Design the point where a tether line is tied to the nose of a tracked robot. It sits on a 3 mm aluminium sheet that slopes back at 45 degrees, on two M3 screws with nuts behind the sheet, 26 mm apart up the slope. From the midpoint between them the sheet is flat for 30 mm up and down the slope and 50 mm to either side. The line, up to 6 mm thick, pulls straight ahead and may have to hold the loaded machine on a stair, 170 N. It works outdoors on damp ground, and 60 are needed a year.

An angle with a hole in its upright leg does this with one bend. I cut it by laser from 3 mm 5052 aluminium, which needs no paint on damp ground.

The upright stands along the direction of pull, so the line loads it in its own plane. The eye is 7 mm, centred 16 mm above the sheet, which leaves room to thread and knot a 6 mm line. The upright is 31 mm high, and its top corners are cut off by 11 mm so that the line doesn't snag.

The foot is 30 x 39 mm, with the screws 18 mm from the upright's outer face. Of the 170 N, 120 N lifts square to the slope. About 16.5 mm from the screws that is 2 N m, on 25.6 mm of sheet left between and beside the countersinks, weakened 2.5% by its rounded sides: about 53 MPa if both screws share it. But the line also pulls 120 N down the slope, 16 mm above the sheet, which tips the bracket and loads the upper half of the foot with about 134 N: about 118 MPa there, still below yield. The foot pries on its far edge, 12 mm beyond the screws, so the two together pull about 285 N, which is little even for one M3 screw. Countersunk heads lie flush, so the knot doesn't rub on them.

The laser leaves sharp edges, and these can chafe through a line that holds the machine on a stair. So both rims of the eye and the upright's edges have a 1 mm radius. They are rounded on the flat blank, before it is bent, and the radius runs on round the bend and along the foot's sides.

The model, in CadQuery:

```python
"""Nose bracket. An angle with an eye for a tether line.

Its foot lies on the sheet at z = 0, y runs up the slope, and the midpoint between the screws is at x = 18, y = 0.
"""

import cadquery as cq

SHEET, BEND_R = 3, 3
BRACKET_L = 39
BRACKET_W = 30
BRACKET_H = 31
BRACKET_CORNER = 11
BRACKET_EDGE_R = 1  # the laser's sharp edges would chafe through the line
BRACKET_EYE, BRACKET_EYE_Z, BRACKET_SCREWS = 7, 16, ((18, -13), (18, 13))
CLEAR = {3: 3.4, 4: 4.5, 5: 5.5}
SUNK = {3: 6.72, 5: 11.2}  # countersinks for ISO 10642


def bent_angle(width, height):
    """The section of a sheet bent at right angles: its outer corner at the origin, its legs along +x and +y."""
    return (
        cq.Sketch()
        .polygon([(0, 0), (width, 0), (width, SHEET), (SHEET, SHEET), (SHEET, height), (0, height), (0, 0)])
        .vertices(cq.selectors.NearestToPointSelector((SHEET, SHEET, 0)))
        .fillet(BEND_R)
        .reset()
        .vertices(cq.selectors.NearestToPointSelector((0, 0, 0)))
        .fillet(BEND_R + SHEET)
        .reset()
    )


section = bent_angle(BRACKET_W, BRACKET_H)
bracket = (
    cq.Workplane("XZ")
    .placeSketch(section)
    .extrude(BRACKET_L / 2, both=True)
    .edges("|X and >Z")
    .chamfer(BRACKET_CORNER)
)
# The upright's edges; the radius runs on round the bend and along the foot's sides
bracket = bracket.edges().filter(lambda e: e.Center().z > SHEET + BEND_R + 0.01).fillet(BRACKET_EDGE_R)

eye = cq.Workplane("YZ").center(0, BRACKET_EYE_Z).circle(BRACKET_EYE / 2).extrude(SHEET)
bracket = (
    bracket.cut(eye)
    .edges("%CIRCLE")
    .filter(lambda e: abs(e.radius() - BRACKET_EYE / 2) < 0.01)
    .fillet(BRACKET_EDGE_R)
)

bracket = (
    bracket.copyWorkplane(cq.Workplane("XY", origin=(0, 0, SHEET)))
    .pushPoints(BRACKET_SCREWS)
    .cskHole(CLEAR[3], SUNK[3], 90)
)

result = bracket
```
